We hold a 52 mm spindle motor on the upright slide of an engraving router, and users must be able to reset its height by hand. Please design the holder; 400 a year.

The spindle's axis is 40 ahead of the slide plate. The plate is 12 thick, with M6 threads through it on 70 across by 20 high. The motor is a smooth steel cylinder, 121 long, with a 56 mm rim at its top. In its lowest setting the rim rests on your piece. The collet nut's end is then 125 below your piece's underside.

The cutter may be pushed with 100 N from any side at that nut. The thin motor case must not be dented, and the motor must stay upright at every setting. Hexagon keys only, from the front. Expect chips, and users who overtighten.

A set screw would dent the case, so a bore grips it all round: one block of 6061-T6, 44 high, bored to 52 and slit on one side. It is profiled and bored on a carrier, then drilled and slit lying on its back.

Four M6 screws run through the block from the front into the slide. The pair on the right crosses the 2 mm slit, so it both fixes the block and draws it shut. With only that pair slackened, the motor slides while the left pair keeps the block in place.

The screws pass 56 mm of block, and an M6 x 65 then has 9 in the slide plate. A fore-and-aft push of 100 N, some 147 from the clamp's middle, puts 14.7 / 0.020 / 2 = 370 N on each screw of one row.

The front wall thins to 4.9 mm and flexes as the slit closes; the back stays 14 mm thick. A 60 mm boss, 1.5 high, is the rim's seat.

The model, in FreeCAD:

```python
"""Spindle clamp."""

import FreeCAD as App
import Part
from FreeCAD import Vector

UP = Vector(0, 0, 1)
REAR = Vector(0, 1, 0)
SIDES = (-1, 1)
CLEAR = {3: 3.4, 4: 4.5, 5: 5.5, 6: 6.6, 8: 9}
LEAD_IN = 0.5  # chamfer on bores and shaft ends
CLAMP_H = 44
CLAMP_BACK = 40
CLAMP_EAR = 16
CLAMP_NOSE = 32
CLAMP_BACK_W, CLAMP_W, CLAMP_STEP, CLAMP_EAR_IN, CLAMP_NOSE_W, CLAMP_R = 88, 84, 22, 27, 26, 6.5
CLAMP_BOLTS, CLAMP_BOSS_D, CLAMP_BOSS_H, CLAMP_SLIT = (70, 20), 60, 1.5, 2
SPINDLE_D = 52


def grid(size, centre=(0, 0)):
    """The corners of a rectangle."""
    return [(centre[0] + a * size[0] / 2, centre[1] + b * size[1] / 2) for a in SIDES for b in SIDES]


def bore(shape, d, low, high):
    """Cuts a bore along z with a lead-in at both mouths."""
    r = d / 2
    points = [(0, low), (r + LEAD_IN, low), (r, low + LEAD_IN), (r, high - LEAD_IN), (r + LEAD_IN, high), (0, high), (0, low)]
    profile = Part.Face(Part.makePolygon([Vector(x, 0, z) for x, z in points]))
    return shape.cut(profile.revolve(Vector(0, 0, 0), UP, 360))


def mirrored(half):
    """A whole outline from its right half."""
    return half + [(-x, y) for x, y in reversed(half)]


def clamp_body():
    back, side = CLAMP_BACK_W / 2, CLAMP_W / 2
    hollow = [(CLAMP_EAR_IN, -CLAMP_EAR), (side, CLAMP_STEP - 4)]
    outline = mirrored([(CLAMP_NOSE_W / 2, -CLAMP_NOSE), hollow[0], (side, -CLAMP_EAR), hollow[1], (back, CLAMP_STEP), (back, CLAMP_BACK)])
    points = [Vector(x, y, 0) for x, y in outline]
    body = Part.Face(Part.makePolygon(points + points[:1])).extrude(UP * CLAMP_H)
    middles = [Vector(x, y, CLAMP_H / 2) for x, y in mirrored(hollow)]
    edges = [e for e in body.Edges if any(e.CenterOfMass.distanceToPoint(p) < 0.01 for p in middles)]
    return body.makeFillet(CLAMP_R, edges)


clamp = clamp_body()
boss = Part.makeCylinder(CLAMP_BOSS_D / 2, CLAMP_BOSS_H, Vector(0, 0, CLAMP_H))
clamp = clamp.fuse(boss).removeSplitter()
clamp = bore(clamp, SPINDLE_D, 0, CLAMP_H + CLAMP_BOSS_H)  # 52 mm spindle
for x, z in grid(CLAMP_BOLTS, centre=(0, CLAMP_H / 2)):
    clamp = clamp.cut(Part.makeCylinder(CLEAR[6] / 2, CLAMP_EAR + CLAMP_BACK, Vector(x, -CLAMP_EAR, z), REAR))
clamp = clamp.cut(Part.makeBox(CLAMP_W, CLAMP_SLIT, 2 * CLAMP_H, Vector(0, -CLAMP_SLIT / 2, 0)))

result = clamp.removeSplitter()
Part.show(result)
```
